- Main side member of a mining truck's rear frame; 120 a year.
- Datum: y forward from the rear axle, z up from the floor.
- Box pivot at y -800, z 1590: pressed bushes of 135 outside diameter, 214 kN. Rail, bosses and bush flanges share 88 between the box's lugs.
- Axle pad: top at z 1225, y ±250.
- Cross member: front face of its rear wall at y -760, top at z 1470.
- Belly plate: top at z 460. End cross plate: y 2860.
- Box floor's underside falls from z 1746 at y -100 to z 1090 at y 1750; a 20 flange lies on the rail below it. Ahead of y 1890, the flange's top is at z 980.
- Hoses cross at (1390, 710) and (2560, 620) in liners of 140.
- Prop pins of 50 at (50, 1400) and (1144, 1045).
- Bending: 387 kNm at y 1890, with 213 kN along the rail; 275 kNm at y 2560.
- Wet rock floor, shock loads, welded neighbours.

One plate can follow the whole path from pivot to end plate, so I flame cut the rail from 60 mm S355 and bore it. A built-up box girder would need long seams and would not fit between the box's lugs.

The 60 leaves 28 of the 88 for bosses, flanges and play. Ahead of y 1890 the rail is 500 deep, from z 460 to 960. At y 1890 the plate alone sees 387 kNm x 250 mm / 6.25 x 10⁸ mm⁴ = 155 MPa, plus 7 from the force along it; the forward hose hole sees 152. S355 leaves room for shock.

Behind that the top edge climbs at 20° under the box floor, and the lower edge rises to sit on the axle pad. The head is rounded to 115 about the pivot, which keeps 47 of metal round the 135 bore. There the bushes press with 214,000 / (135 x 60) = 26 MPa, even without bosses.

The prop pins get holes of 51.

CAD program (build123d, mm):

```python
"""Rear rail."""

import math
from build123d import *

AXLE_Z = 1000
PIVOT_Y, PIVOT_Z = -800, 1590
BLOCK_TOP = 185
BUSH_D = 135
PROP_PIN = (50, 200, 66, 9)
LOCK_PLAY = 1
PROP_L = 1150
PROP_FOOT = (50, 1400)
PROP_DIP = 18
RAIL_IN, RAIL_OUT, RAIL_HEAD_R = 456, 516, 115
RAIL_X = (RAIL_IN + RAIL_OUT) / 2
RAIL_LOW, RAIL_TOP, RAIL_KNEE_Y, RAIL_PEAK, RAIL_END = 460, 960, 1890, (-100, 1690), 2860
PAD_T = 40
PAD_HALF = 250
PAD_Z = AXLE_Z + BLOCK_TOP + PAD_T
RAIL_SLOPE = [(PAD_HALF, PAD_Z - PAD_T), (850, RAIL_LOW)]
MEMBER_Y = -780
MEMBER_TOP = 1470
MEMBER_T = 20
WAY_D, HOIST_WAY, STEER_WAY = 140, (1390, 710), (2560, 620)  # through the rails
X, Y, Z = Vector(1, 0, 0), Vector(0, 1, 0), Vector(0, 0, 1)


def side(x):
    """Sketch plane of (y, z); it faces right."""
    return Plane.YZ.offset(x)


def outline(plane, *corners):
    """A closed sketch through corners (u, v), or (u, v, radius) where they are rounded."""
    runs = []
    for before, corner, after in zip(corners[-1:] + corners[:-1], corners, corners[1:] + corners[:1]):
        tip = Vector(*corner[:2])
        if len(corner) == 2:
            runs.append([tip])
            continue
        a, b = ((Vector(*c[:2]) - tip).normalized() for c in (before, after))
        half, r = math.radians(a.get_angle(b)) / 2, corner[2]
        runs.append([tip + a * (r / math.tan(half)), tip + (a + b).normalized() * (r / math.sin(half) - r), tip + b * (r / math.tan(half))])
    with BuildSketch(plane) as sketch:
        with BuildLine():
            for run, following in zip(runs, runs[1:] + runs[:1]):
                if len(run) == 3:
                    ThreePointArc(*run)
                if (following[0] - run[-1]).length > 1e-5:
                    Line(run[-1], following[0])
        make_face()
    return sketch.sketch


def eye(before, centre, r, after):
    """The two corners that carry an anticlockwise outline from before round a circle to after."""
    def touch(point, way):
        u, v = point[0] - centre[0], point[1] - centre[1]
        return math.atan2(v, u) + way * math.acos(r / math.hypot(u, v))
    start = touch(before, 1)
    quarter = (touch(after, -1) - start) % math.tau / 4
    reach = r / math.cos(quarter)
    return [(centre[0] + reach * math.cos(start + k * quarter), centre[1] + reach * math.sin(start + k * quarter), r) for k in (1, 3)]


def lug(before, centre, r, after):
    return [before, *eye(before, centre, r, after), after]


def drill(places, d, depth=70):
    with Locations(*places):
        Hole(d / 2, depth)


def seat(origin, normal=Z, x_dir=None):
    """A place whose z points along normal."""
    return Plane(origin, x_dir or (Y if abs(normal.X) > 0.99 else X), normal).location


def spots(places, points, z=0):
    return [place * Pos(u, v, z) for place in places for u, v in points]


SIDES = (1, -1)  # right, then left
PROP_WAY = Y.rotate(Axis.X, -PROP_DIP)
PROP_ENDS = [Vector(0, *PROP_FOOT) + PROP_WAY * along for along in (0, PROP_L)]
PROP_BOSSES = [seat(end + X * s * RAIL_OUT, X * s) for end in PROP_ENDS for s in SIDES]

tail = MEMBER_Y + MEMBER_T
with BuildPart() as rail:
    extrude(outline(side(RAIL_IN), (tail, PAD_Z, 100), (PAD_HALF, PAD_Z), RAIL_SLOPE[0], (*RAIL_SLOPE[1], 100), (RAIL_END, RAIL_LOW), (RAIL_END, RAIL_TOP),
                    (RAIL_KNEE_Y, RAIL_TOP, 60), *lug((*RAIL_PEAK, 300), (PIVOT_Y, PIVOT_Z), RAIL_HEAD_R, (tail, MEMBER_TOP))), RAIL_OUT - RAIL_IN)
    drill(spots([side(RAIL_X).location], [(PIVOT_Y, PIVOT_Z)]), BUSH_D)
    drill(spots([side(RAIL_X).location], [HOIST_WAY, STEER_WAY]), WAY_D)  # hose ways
    drill(PROP_BOSSES[::2], PROP_PIN[0] + LOCK_PLAY)

result = rail.part
```
